Eight leads climb from the robot's power bay to its upper bay through an upright plastic duct, 34 mm in bore and 52 mm long between the decks. They shake as the robot drives, and fingers or dust could follow them through.

Design something that sits in the duct, holds each lead apart from its neighbours and closes most of the opening. Going round the duct's axis, the leads are 3, 4, 6, 4, 6, 4, 5 and 4 mm in diameter. They carry plugs wider than themselves, and a fitter must be able to add or remove one lead at a time. There is no load beyond the leads' own weight. 200 a year, indoors.

A disc of soft rubber can do all of it without a fastener. It is cut from 6 mm EPDM sheet, 35 mm across, so the 34 mm bore squeezes it and holds it in place.

The eight holes stand every 45 degrees on an 11 mm radius. Each is 0.2 mm smaller than its lead and so grips it. The least rubber left between two holes is 3.6 mm, beside the 6 mm leads, and outside those there is as much again.

Because of the plugs, no lead can be threaded through a closed hole. A 1.5 mm slit therefore runs from each hole to the rim, and a lead is pressed in from the side before the disc goes into the duct. The slits don't close fully in the bore, so the comb holds dust back but doesn't seal.

The part in CadQuery (millimetres):

```python
"""Cable comb."""

import cadquery as cq

DUCT_BORE = 34
COMB_R = 11
COMB_T = 6
RISERS = {"driver": 3, "battery": 4, "feed": 6, "shell": 4, "dock": 6, "safety": 4, "charger": 5, "minus": 4}  # the leads round the duct, from +x on, and their diameters
RISER_TURN = {name: k * 360 / len(RISERS) for k, name in enumerate(RISERS)}


def make_cable_comb():
    """Grips the cables in the duct, and shuts it against fingers and dust."""
    comb = cq.Workplane("XY").circle(DUCT_BORE / 2 + 0.5).extrude(COMB_T)
    for name, d in RISERS.items():
        notch = (
            cq.Workplane("XY")
            .moveTo(COMB_R, 0)
            .circle(d / 2 - 0.1)
            .extrude(COMB_T)
            .moveTo(COMB_R + COMB_R / 2, 0)
            .rect(COMB_R, 1.5)
            .extrude(COMB_T)
        )
        comb = comb.cut(notch.rotate((0, 0, 0), (0, 0, 1), RISER_TURN[name]))
    return comb


result = make_cable_comb()
```
